The sleeve carries the moving sheave of a kart's driver pulley along a splined hub. Datum: the sheave's belt-side face; heights go away from the belt.

The sheave is 3 mm S355 with a 37.08 mm hole. The hub has eight splines, 6 mm wide, 33.8 mm across the tops and 29.5 mm at the roots. Its foot is a full 33.8 mm collar whose top is at 1.8 mm when the pulley is open. The sleeve slides 13 mm toward the belt and must then stop on that collar.

Four weights close round the sleeve on a 40 mm diameter. A drum closes the space: it is flat at 39.5 mm out to a 33 mm diameter, then slopes toward the sheave at 30°, and is at 38.3 mm over a 37 mm diameter.

It passes 8 N·m while sliding, and meets the stop with up to 1,600 N. There is no lubrication between belt changes. 50,000 a year.

The sheave must be fixed square and for good, so the sleeve is S355, which can be welded to it. It is turned, then broached inside.

A 37 mm nose, 3 mm long, fills the sheave's hole, and the 40 mm shoulder behind it sets the sheave square. The close fit suits a flush laser weld, which leaves nothing standing on the belt's side.

The first 14.8 mm of the bore is plain, at 34.1 mm, and passes over the collar. The splines start there, so they meet the collar after exactly 13 mm. They run on to the end at 37 mm, where the chamfered outer edge stays 1.3 mm short of the drum's slope. That gives 22 mm of guidance at every position, with 0.15 mm of play on each flank.

The part is zinc plated, with a PTFE film on the splines so that it slides under torque without oil.

The part in CadQuery (millimetres):

```python
"""Sleeve."""

from math import radians, tan
import cadquery as cq

stout = 3  # the sheave's thickness, and so the nose's length
steep, flat = tan(radians(18)), tan(radians(2.5))  # sheave faces
belt_w, belt_t, belt_z = 19, 10, 33  # the belt's width, thickness and height; belt_z, base_z, slider_z and hub_z are from the engine's side, and slider_z is the datum
driver_flat = 21
driver_travel = 13
side_play = 1
idler_d = 29
stem_l = 17.5
idle_r = idler_d / 2 + belt_t + 0.1
base_z = belt_z + (idle_r - driver_flat) * flat
slider_z = belt_z + belt_w + side_play - (idle_r - driver_flat) * steep
hub_z = base_z + stem_l
spline_root = 29.5
spline_d = 33.8
spline_w = 6
splines = 8
collar = 3
sleeve_d, sleeve_bore, sleeve_nose, sleeve_l = 40, 34.1, 37, 37
sleeve_step = hub_z + collar + driver_travel - slider_z  # its splines stop on the hub's collar


def turned(*points):
    """A solid of revolution about z through (r, z) points."""
    return cq.Workplane("XZ").polyline(points).close().revolve(360, (0, 0, 0), (0, 1, 0))


def splined(length, play=0):
    # each bar spans the axis and makes two opposite splines
    return (
        cq.Workplane("XY")
        .polarArray(0, 180 / splines, 360 / splines, splines // 2, fill=False)
        .box(2 * spline_d, spline_w + play, length, centered=(True, True, False))
        .intersect(cq.Workplane("XY").circle((spline_d + play) / 2).extrude(length))
        .union(cq.Workplane("XY").circle((spline_root + play) / 2).extrude(length))
    )


def sleeve_profile():
    return [(sleeve_nose / 2, 0), (sleeve_nose / 2, stout), (sleeve_d / 2, stout), (sleeve_d / 2, sleeve_l - 1), (sleeve_d / 2 - 1.5, sleeve_l)]


sleeve = turned(
    (0, sleeve_step),
    (sleeve_bore / 2, sleeve_step),
    (sleeve_bore / 2, 0.4),
    (sleeve_bore / 2 + 0.4, 0),
    *sleeve_profile(),
    (0, sleeve_l),
).cut(splined(sleeve_l, sleeve_bore - spline_d))

result = sleeve
```
